Three 2 mm motor wires lie side by side, 2.15 mm between centres, along the top of each quadcopter arm. Grass and the propeller's wash would pluck at them, so they need a guard.

Measured from the arm's pivot, the straight run is free from 20 to 94 mm. The arm there is about 11 mm wide or more, with a flat top of about 10 mm between its chamfers. It may not be drilled, and its tip rises a few millimetres at full thrust.

When a rear arm is folded, an antenna rod crosses over it with its underside 4.3 mm above the arm's top. As the arm swings in, it also passes under the rod's thicker end, about 90 mm from the pivot and 3.8 mm above the arm's top. The guard must pass below both.

One shape has to serve all four arms: 6,000 a year, used outdoors.

A constant section does the whole job, so I saw the guard from a polycarbonate profile and need no mould for each piece. PC is tough enough for stones and bends with the arm. It must be a UV-stabilised grade, as plain PC turns brittle in sunlight.

The wires take 2 × 2.15 + 2 = 6.3 mm side by side. The channel is 7.4 mm wide and 2.4 high inside, so they lie flat without being squeezed. With a 1 mm roof the guard stands 3.4 mm high, or 3.5 mm on tape 0.1 mm thick. It then passes 0.8 mm under the antenna rod and 0.3 mm under the rod's thicker end, so foam tape is too thick.

It is stuck on with adhesive tape, because the arm may not be drilled. Each leg is 1.5 mm thick, which gives 2 × 1.5 × 66 = 198 mm² of sticking face. Over the legs it measures 10.4 mm, just inside the arm's edges. The length of 66 mm covers most of the free run and leaves the wires room to curve at both ends. The upper edges are chamfered by 0.6 mm.

CAD program (FreeCAD, mm):

```python
"""Wire cover. x runs outward along the arm from the cover's inner end, which lies 22 mm from the pivot on a front arm
and 25 mm on a rear one; z = 0 is the sticking face."""

import FreeCAD as App
import Part
from FreeCAD import Vector

WIRE_COVER_L = 66
WIRE_COVER_W = 10.4
WIRE_COVER_H = 3.4
WIRE_COVER_LEG = 1.5
WIRE_COVER_ROOF = 1


def mirrored(half):
    """The corners of a right half, and those of its left half."""
    return [*half, *[(-y, z) for y, z in reversed(half) if y]]


WIRE_COVER_SECTION = mirrored([(WIRE_COVER_W / 2 - WIRE_COVER_LEG, WIRE_COVER_H - WIRE_COVER_ROOF), (WIRE_COVER_W / 2 - WIRE_COVER_LEG, 0), (WIRE_COVER_W / 2, 0),
                               (WIRE_COVER_W / 2, WIRE_COVER_H - 0.6), (WIRE_COVER_W / 2 - 0.6, WIRE_COVER_H)])

points = [Vector(0, y, z) for y, z in WIRE_COVER_SECTION]
section = Part.Face(Part.makePolygon(points + points[:1]))

result = section.extrude(Vector(WIRE_COVER_L, 0, 0))
Part.show(result)
```
